A swinging arm presses a saw and its depth roller against plastic pipe. The arm turns on this pin, which stands on a rotating steel disc. Heights are from the disc's face.

- Disc: a recess 55 mm across and 5 mm deep.
- Foot, screwed to the disc: bore 50 mm up to a height of 25 mm, widened to 56 mm over the lowest 5 mm. The pin holds the foot in place on the disc.
- Arm: two dry bushes, bore 50.02 mm, at heights from 27 to 67 mm and from 162 to 202 mm. A 2 mm thrust washer and a cap follow; the arm needs 0.3 mm of end play.
- Forces across the pin: 1470 N at a height of 56 mm and 1470 N at 130 mm, at worst in the same direction.
- The arm must not tilt noticeably, or the cut's depth changes.
- 60 pins a year.

The pin is a cantilever, held only in its foot. Above the foot's top the two forces have levers of 31 and 105 mm: 1470 × (0.031 + 0.105) = 200 N m. At 50 mm diameter that is 16 N/mm². A 30 mm pin would see 75 N/mm² and survive, but it would bend (50/30)⁴ = 7.7 times as far, and the cut would follow. Stiffness sets the size.

It is turned from quenched and tempered 42CrMo4 and ground. The lower seat is 50.05 mm, a press fit in the foot. Above it the pin has 49.95 mm, which gives the bushes 0.07 mm of play.

A head of 54.95 mm reaches 4 mm into the disc's recess and so locates the foot. Its shoulder lies under the foot, so the pin cannot be pulled out upward.

The top ends at 204.3 mm: arm 202, washer 2, play 0.3. The cap is tightened onto this end by an M12 screw and never pinches the arm.

The part in FreeCAD (millimetres):

```python
"""Pivot pin."""

import FreeCAD as App
import Part
from FreeCAD import Vector

PRESS = 0.05  # on the diameter of the pin's seat in the foot
ARM_W = 182
ARM_T = 20
HUB_W = 27
ARM_TOP = ARM_W + ARM_T
PIVOT_D = 50
THRUST_T = 2
PIVOT_TOP = ARM_TOP + THRUST_T + 0.3
PIVOT_HEAD = 55
PIVOT_HEAD_T = 5


def boss(d, z0, z1):
    return Part.makeCylinder(d / 2, z1 - z0, Vector(0, 0, z0))


pin = boss(PIVOT_HEAD - 0.05, 1 - PIVOT_HEAD_T, PIVOT_HEAD_T)  # its head locates the foot on the disc
pin = pin.fuse(boss(PIVOT_D + PRESS, 0, HUB_W - THRUST_T - 1))
pin = pin.fuse(boss(PIVOT_D - 0.05, 0, PIVOT_TOP)).removeSplitter()
pin = pin.makeChamfer(1, [e for e in pin.Edges if e.CenterOfMass.z > PIVOT_TOP - 0.01])
pin = pin.cut(boss(12, PIVOT_TOP - 30, PIVOT_TOP))

result = pin
Part.show(result)
```
